A ball launcher tilts between two stands. On the side without a motor it needs a pivot pin. Distances run outward from the launcher's side face.
- Launcher: the edge of a 15 mm aluminium plate, with a 10 mm hole, 12 mm deep, on the tilt axis. Two M5 threads, 12 mm deep, lie in the edge, 17 mm to either side.
- Stand: its inner face lies at 6 mm. A 6002 bearing (15 x 32 x 9) sits in it from that face outward; its inner ring is 20.4 mm across and must be located by the pin.
- Motion: 13.5 degrees either way from the middle.
- Load: up to 3.2 kN in a short blow, when the launcher's ram is stopped; square to the axis and to the line of the threads.
- Quantity: one a year.

Only 6 mm lie between launcher and stand, so everything that holds the pin must be flat. A collar 5 mm thick takes two countersunk M5 screws and still clears the stand by 1 mm. At 52 mm across, it leaves about 3 mm of rim outside the screw heads.

A 10 mm spigot, 10 mm long, enters the plate and carries the shear: 3.2 kN on 78 mm² is 41 MPa. The screws then only hold the collar against tipping.

Beyond the collar, a 20 mm step, 1 mm long, locates the bearing's inner ring. The journal is 15 mm, slightly over size for a press fit, and 10 mm long. At its root, 3.2 kN x 4.5 mm gives about 43 MPa.

C45 steel is turned from both ends. The bearing's seat is ground, the collar is drilled in a jig, and the pin is blackened.

The part in CadQuery (millimetres):

```python
"""Trunnion. z runs outward from the launcher's middle; the launcher's side face is at z = 94."""

import cadquery as cq

LEAD = 0.5  # lead-in chamfer
PLAY = 0.04
TIGHT = 0.01
CLEAR = {3: 3.4, 4: 4.5, 5: 5.5, 6: 6.6}
BEARING_6002 = (15, 32, 9, 20.4)
PROFILE = 20
SHAFT_D, JOURNAL_D = 20, BEARING_6002[0]
RAIL_X = 84
BULK_X = RAIL_X + PROFILE / 2
STAND_X = 100
SPIGOT_D = 10
SPIGOT_L = 10
COLLAR_D = 52
COLLAR_T = 5
COLLAR_PITCH = 34
COUNTERSINK = 11.2
TRUNNION_STEPS = [(SPIGOT_D - PLAY, BULK_X - SPIGOT_L, BULK_X), (COLLAR_D, BULK_X, BULK_X + COLLAR_T), (SHAFT_D, BULK_X + COLLAR_T, STAND_X),
                  (JOURNAL_D + TIGHT, STAND_X, STAND_X + BEARING_6002[2] + 1)]


def stepped(steps, lead=LEAD):
    """Radius and height along a stepped shaft (diameter, from, to), with a lead-in at both ends."""
    points = [(d / 2, z) for d, z0, z1 in steps for z in (z0, z1)]
    (r0, z0), (r1, z1) = points[0], points[-1]
    return [(r0 - lead, z0), (r0, z0 + lead), *points[1:-1], (r1, z1 - lead), (r1 - lead, z1)]


COLLAR_SCREWS = [(COLLAR_PITCH / 2, 0), (-COLLAR_PITCH / 2, 0)]
points = stepped(TRUNNION_STEPS)

pin = (
    cq.Workplane("XZ")
    .polyline([(0, points[0][1]), *points, (0, points[-1][1])])
    .close()
    .revolve(360, (0, 0, 0), (0, 1, 0))
    .copyWorkplane(cq.Workplane("XY", origin=(0, 0, BULK_X + COLLAR_T)))
    .pushPoints(COLLAR_SCREWS)
    .cskHole(CLEAR[5], COUNTERSINK, 90, depth=COLLAR_T)
)

result = pin
```
